- Joins a ball nut to the rod of an electric cylinder and guides both in an 82 mm bore. Datum: the nut's flange face.
- Nut: 50 mm body, 107 mm long; six M8 screws on a 65 mm circle.
- Rod: M48 x 1.5 male thread, 27 mm long.
- Two guide rings, 77 x 82 mm, 15 wide; one magnet ring, 74 x 80 mm, 6 wide.
- A key on the barrel, 11.8 mm wide, reaches in to 34 mm from the axis. A bronze shoe, 140 x 20 x 10 mm, rides on it with its floor 29 mm from the axis.
- A needle nozzle opposite the key must grease the screw and, separately, the shoe.
- The screw's 41.5 mm tip bush may run in from the rod's end.
- Load: 12.3 kN along the axis, 63 N m about it.
- 240 a year.

Everything but the key is round, so it is turned from 6061-T6 bar, 189 mm long; the key's channel and the shoe's pocket are then milled.

The 50 mm bore takes the nut, a 42 mm passage lets the tip bush run in, and the last 30 mm holds the rod's thread. The guide rings sit near the two ends, 162 mm apart, to resist tilting. The 81 mm body stays 0.5 mm off the barrel.

A channel 14 mm wide clears the key over the full length. The shoe lies in a pocket that reaches into the thick body on both sides of a 62 mm waist, which saves about 0.4 kg.

Two 3 mm holes with funnels open in the waist. One leads to the screw, the other to a groove round the nut and on to the shoe. At that groove, the weakest section, about 760 mm² carries 12.3 kN: 16 MPa.

CAD program (CadQuery, mm):

```python
"""Piston."""

import math
import cadquery as cq

PITCH = 1.25  # M8, ISO 261, coarse
DRILL_POINT = 140

ROD_BORE = 42
ROD_THREAD_D = 48
NUT_D = 50
NUT_L = 107
NUT_PCD = 65
NUT_SCREWS = [
    (NUT_PCD / 2 * math.cos(math.radians(a)), NUT_PCD / 2 * math.sin(math.radians(a)))
    for a in (45, 90, 135, 225, 270, 315)
]  # none at 0 degrees, where the key runs
PISTON_D, PISTON_L, PISTON_SOCKET, WAIST_D, WAIST = 81, 189, 30, 62, (72, 146)
PISTON_PASSAGE = ROD_BORE  # as wide as the rod's bore, so that the screw's tip bush can run on into it
RING_D, RING_LIP, RING_W, RINGS, MAGNET_D, MAGNET_W, MAGNET_Z = 77, 78.4, 15, (6, 168), 74, 6, 61
SHOE_L = 140
SHOE_W = 20
SHOE_X = 29
SHOE_CORNER = 6
SHOE_Z = 95
FEED_D = 3
FEED_RING = 53
FEED_W = 4
FUNNEL_Z = 125
FUNNEL_D = 8
TAP_D, TAP_DEPTH, TAP_CORE = 8, 15, 6.8
CHANNEL_W = 14
CHANNEL_X = 33

SOCKET_Z = PISTON_L - PISTON_SOCKET
LAND = (RINGS[0] + RING_W, RINGS[1])


def revolved(outline):
    """A solid turned about Z from (radius, z) corners."""
    return cq.Workplane("XZ").polyline(outline).close().revolve(360, (0, 0, 0), (0, 1, 0))


def disc(d, z0, z1):
    return cq.Workplane("XY", origin=(0, 0, z0)).circle(d / 2).extrude(z1 - z0)


# turned body, each outside corner chamfered
outside = [
    (RING_LIP / 2 - 1, 0),
    (RING_LIP / 2, 1),
    (RING_LIP / 2, LAND[0]),
    (PISTON_D / 2 - 0.5, LAND[0]),
    (PISTON_D / 2, LAND[0] + 0.5),
    (PISTON_D / 2, LAND[1] - 0.5),
    (PISTON_D / 2 - 0.5, LAND[1]),
    (RING_LIP / 2, LAND[1]),
    (RING_LIP / 2, PISTON_L - 1),
    (RING_LIP / 2 - 1, PISTON_L),
]
inside = [
    (NUT_D / 2 + 1, 0),
    (NUT_D / 2, 1),
    (NUT_D / 2, NUT_L + 2),
    (PISTON_PASSAGE / 2 + 0.5, NUT_L + 2),
    (PISTON_PASSAGE / 2, NUT_L + 2.5),
    (PISTON_PASSAGE / 2, SOCKET_Z - 0.5),
    (PISTON_PASSAGE / 2 + 0.5, SOCKET_Z),
    (ROD_THREAD_D / 2, SOCKET_Z),
    (ROD_THREAD_D / 2, PISTON_L - 0.5),
    (ROD_THREAD_D / 2 + 0.5, PISTON_L),
]
piston = revolved(outside + inside[::-1])

# grooves
for d, z0, z1 in [
    *[(RING_D, z, z + RING_W) for z in RINGS],
    (MAGNET_D, MAGNET_Z, MAGNET_Z + MAGNET_W),
    (WAIST_D, *WAIST),
]:
    piston = piston.cut(disc(200, z0, z1).cut(disc(d, z0, z1)))

# recesses
piston = piston.cut(disc(ROD_THREAD_D + 0.5, SOCKET_Z, SOCKET_Z + 4))
piston = piston.cut(disc(FEED_RING, SHOE_Z - FEED_W / 2, SHOE_Z + FEED_W / 2))

# channel and shoe pocket
channel = cq.Workplane("XY").box(
    PISTON_D - CHANNEL_X, CHANNEL_W, PISTON_L, centered=(False, True, False)
).translate((CHANNEL_X, 0, 0))
shoe = (
    cq.Workplane("YZ", origin=(SHOE_X, 0, SHOE_Z))
    .rect(SHOE_W, SHOE_L)
    .extrude(PISTON_D)
    .edges("|X")
    .fillet(SHOE_CORNER)
)
piston = piston.cut(channel).cut(shoe)

# tapped holes for the nut's screws
drill_deep = TAP_DEPTH + 3 * PITCH
tap = revolved([
    (0, 0),
    (TAP_D / 2, 0),
    (TAP_D / 2, TAP_DEPTH),
    (TAP_CORE / 2, TAP_DEPTH),
    (TAP_CORE / 2, drill_deep),
    (0, drill_deep + TAP_CORE / 2 / math.tan(math.radians(DRILL_POINT / 2))),
])
for x, y in NUT_SCREWS:
    piston = piston.cut(tap.translate((x, y, 0)))

# feed hole to the shoe
piston = piston.cut(
    cq.Workplane("YZ", origin=(NUT_D / 2, 0, SHOE_Z)).circle(FEED_D / 2).extrude(SHOE_X - NUT_D / 2)
)

# funnelled holes in the waist
funnel_deep = (WAIST_D - PISTON_PASSAGE) / 2 + 1
for z in (FUNNEL_Z, SHOE_Z):
    funnel = (
        cq.Workplane("XZ", origin=(-WAIST_D / 2, 0, z))
        .polyline([
            (0, 0),
            (0, FUNNEL_D / 2),
            ((FUNNEL_D - FEED_D) / 2, FEED_D / 2),
            (funnel_deep, FEED_D / 2),
            (funnel_deep, 0),
        ])
        .close()
        .revolve(360, (0, 0, 0), (1, 0, 0))
    )
    piston = piston.cut(funnel)

result = piston
```
